On each side of the mower, the front and rear bell cranks of the deck lift must turn together. Two parallel bars link them, one inboard and one outboard of the cranks. I would like one part for all four places.

From the front pin: the rear pin is 605 mm behind, on the same line. Both pins are 16 mm. At 214 mm, an 8 mm cross plate joins the two bars; it ends in tongues 20 mm high and 11 mm long. An actuator pushes that plate forward with up to 2,500 N, normally shared by both bars.

The bars swing with the cranks and stay level. At their lowest, a frame bracket lies 30 mm below the pins' line, and the frame's front beam, which the front ends of the inboard bars swing over, 25 mm below it. Mechanics will grab these bars when they lean over the machine.

1,200 a year, outdoors.

Ahead of the cross plate the bar is pushed, and behind it pulled. A flat strip 605 mm between pins could bow, so I fold a channel from 3 mm S235: a web of 46 mm with flanges 16 mm high. Half the web is 23 mm, which leaves 7 mm over the bracket at the lowest point, but only 2 mm over the front beam. A welded frame can use that up, so the gap must be measured on the first frame, with the bars at their lowest, before the series is cut.

The section is symmetrical about the pins' line, so the bar can be turned over about its length. One part then serves inboard and outboard, left and right, with the flanges always facing away from the cranks.

The pin holes are 16.2 mm, and the bar ends 22 mm beyond the centre of each. A slot of 8.3 × 20.3 mm takes the tongue, which is welded inside the channel.

Even if one bar takes all 2,500 N, the web bears on the pin with 2,500/(16 × 3) = 52 MPa. Laser cutting sets holes and slot in one pass, so the cranks stay in step. The flanges' edges are broken afterwards, for the hands that grab them.

The model, in CadQuery:

```python
"""Tie bar. A channel, open toward +x; the front tie pin is the origin. Turned about its length it serves on both sides."""

import cadquery as cq

PIVOT_Y = (-390, 215)
CRANK_TOP = (-8, 72)
PIN_HOLE = 16.2
TIE_H, TIE_W, TIE_T, TIE_OVER = 46, 16, 3, 22
YOKE_Y = -188
YOKE_T = 8
TENON_H = 20
TENON_PLAY = 0.3

TIE_PIN_Y = [y + CRANK_TOP[0] for y in PIVOT_Y]

span = PIVOT_Y[1] - PIVOT_Y[0]
length = span + 2 * TIE_OVER

# Sheet bent to an inside radius of TIE_T
inside = (
    cq.Workplane("XY", origin=(TIE_T, -TIE_OVER, 0))
    .box(TIE_W - TIE_T, length, TIE_H - 2 * TIE_T, centered=(False, False, True))
    .edges("|Y and <X")
    .fillet(TIE_T)
)
bar = (
    cq.Workplane("XY", origin=(0, -TIE_OVER, 0))
    .box(TIE_W, length, TIE_H, centered=(False, False, True))
    .edges("|Y and <X")
    .fillet(2 * TIE_T)
    .cut(inside)
)

# Pin holes and the slot for the yoke's tenon, through the web
pins = (
    cq.Workplane("YZ")
    .pushPoints([(0, 0), (span, 0)])
    .circle(PIN_HOLE / 2)
    .extrude(TIE_T)
)
tenon = (
    cq.Workplane("YZ")
    .center(YOKE_Y + YOKE_T / 2 - TIE_PIN_Y[0], 0)
    .rect(YOKE_T + TENON_PLAY, TENON_H + TENON_PLAY)
    .extrude(TIE_T)
)

result = bar.cut(pins).cut(tenon)
```
